A thin link turns a breaker's auxiliary switch whenever the main shaft moves. At each end it needs a pivot on the lever that it joins.
- Datum: the lever's face on the link's side.
- Lever: 8 mm thick, with an 8 mm through hole. The far side must stay flush.
- Link: 2 mm sheet with an 8.2 mm hole. Its near face must run 1 mm clear of the lever, and it must not come off or tilt noticeably.
- Load: allow 50 N either way, as the switch turns easily.
- The link rocks at every operation, 10,000 in all. Indoors, no regular greasing.
- The same pivot serves both ends, so 1,000 a year are needed.

50 N on an 8 mm pin in 2 mm sheet is 50 / 16 = 3 MPa, so strength decides nothing here and the quickest steel to turn will do.

The seat is 8.02 mm, pressed into the lever's hole, and stops 0.5 mm short of the far face. A collar, 12 mm in diameter and 1 mm thick, stops the pin at the right depth and keeps the link off the lever. It also gives the sheet a shoulder to lie against.

The link turns on a 7.94 mm shank. A clip in a 6 mm groove holds it with 0.2 mm of end play, and the shank runs on 3.5 mm past the clip's face so that the groove has a sound shoulder.

The part in CadQuery (millimetres):

```python
"""Switch pin."""

import cadquery as cq

E_CLIP = {5: (11, 0.7), 6: (12, 0.7), 8: (16, 1), 10: (20, 1.2), 12: (23, 1.3)}  # DIN 6799, by groove: outside, thickness
RUN = 0.06
PRESS = 0.02
PIN_END = 3.5  # a pin stands that far past the face that its clip bears on
AUX_CRANK_T = 8
SWITCH_LINK_T = 2
STUD_D, STUD_COLLAR = 8, 4


def clip_groove(groove, z):
    """DIN 6799, from the face at z that the clip bears on."""
    return (
        cq.Workplane("XY", origin=(0, 0, z))
        .circle(3 * groove / 2)
        .circle(groove / 2)
        .extrude(E_CLIP[groove][1] + 0.05)
    )


def rod(d, z0, z1):
    """A plain rod."""
    return cq.Workplane("XY", origin=(0, 0, z0)).circle(d / 2).extrude(z1 - z0)


d = STUD_D
seat = AUX_CRANK_T - 0.5
collar = 1
grip = SWITCH_LINK_T
groove = 6
edge = 0.5

pin = (
    rod(d + PRESS, -seat, 0)
    .union(rod(d + STUD_COLLAR, 0, collar))
    .union(rod(d - RUN, collar, collar + grip + 0.2 + PIN_END))
    .faces("<Z or >Z")
    .edges()
    .chamfer(edge)
    .cut(clip_groove(groove, collar + grip + 0.2))
)

result = pin
```
